Please design the first gear of a small finger drive. It sits on a motor shaft 1.5 mm in diameter, which has a flat 0.6 mm from its axis over the last 3.6 mm.

It drives an idler of 14 teeth, module 0.3, 20 degrees, profile shift 0.2, at 3.58 mm between axes. The idler turns a 39-tooth wheel, and the whole train must reduce by 4.3. Measured from the shaft's end toward the motor, the idler's teeth begin 1.8 mm beyond the end and reach 3.1 mm back along the shaft. A fixed flange stands 4.1 mm back.

The motor gives up to 9.1 mN m and 12,000 rpm, in short runs of about a second. The gears are greased and enclosed. 800 a year.

A reduction of 4.3 to a 39-tooth wheel means 9 teeth. So few would be badly undercut at 20 degrees; a profile shift of 0.3 reduces that, thickens the roots and fits the 3.58 mm centre distance.

The bore decides the material. Between the shaft's hole and the tooth roots only about 0.3 mm is left, so I use stainless steel 303 and not brass. The tooth force is small: 9.1 mN m on a 1.35 mm pitch radius is 6.7 N.

The gear is 3.6 mm long, as long as the shaft's flat, which leaves 0.5 mm to the flange and puts 3.1 mm of tooth in mesh. The bore is broached with a matching flat that takes the torque. It is 0.02 mm larger than the shaft, for retaining compound that stops the gear from creeping off. The blank is turned and drilled, then broached and hobbed.

The model, in FreeCAD:

```python
"""Pinion."""

import math
import FreeCAD as App
import Part
from FreeCAD import Vector

MODULE = 0.3
PINION = (9, 0.3)
BACKLASH = 0.02
PINION_W = 3.6
SHAFT_D = 1.5
SHAFT_FLAT = 0.6


def tip_diameter(gear):
    return MODULE * (gear[0] + 2 + 2 * gear[1])


def spline(points):
    curve = Part.BSplineCurve()
    curve.interpolate(points)
    return curve.toShape()


def teeth(gear):
    """An involute spur gear's outline, with a tooth on +x."""
    (count, shift), tip, cut = gear, tip_diameter(gear) / 2, math.radians(20)
    pitch, base, root = MODULE * count / 2, MODULE * count / 2 * math.cos(cut), tip - 2.25 * MODULE
    involute = lambda r: math.tan(math.acos(min(base / r, 1))) - math.acos(min(base / r, 1))
    half_angle = lambda r: (MODULE * (math.pi / 2 + 2 * shift * math.tan(cut)) - BACKLASH) / (2 * pitch) + involute(pitch) - involute(r)
    radii = [root + 2.25 * MODULE * k / 4 for k in range(5)]
    flank = lambda k, side: [Vector(r * math.cos(a), r * math.sin(a), 0) for r in radii for a in [2 * math.pi * k / count + side * half_angle(r)]]
    edges = []
    for k in range(count):
        edges.append(spline(flank(k, -1)))
        edges.append(Part.LineSegment(flank(k, -1)[-1], flank(k, 1)[-1]).toShape())
        edges.append(spline(flank(k, 1)))
        edges.append(Part.LineSegment(flank(k, 1)[0], flank(k + 1, -1)[0]).toShape())
    return Part.Face(Part.Wire(edges))


def flatted(d, flat):
    """The bore for a shaft with a flat, with room for retaining compound."""
    bore = Part.makeCylinder(d / 2 + 0.01, 10, Vector(0, 0, -5))
    return bore.cut(Part.makeBox(d, d, 10, Vector(flat + 0.01, -d / 2, -5)))


pinion = teeth(PINION).extrude(Vector(0, 0, PINION_W))
result = pinion.cut(flatted(SHAFT_D, SHAFT_FLAT))
Part.show(result)
```
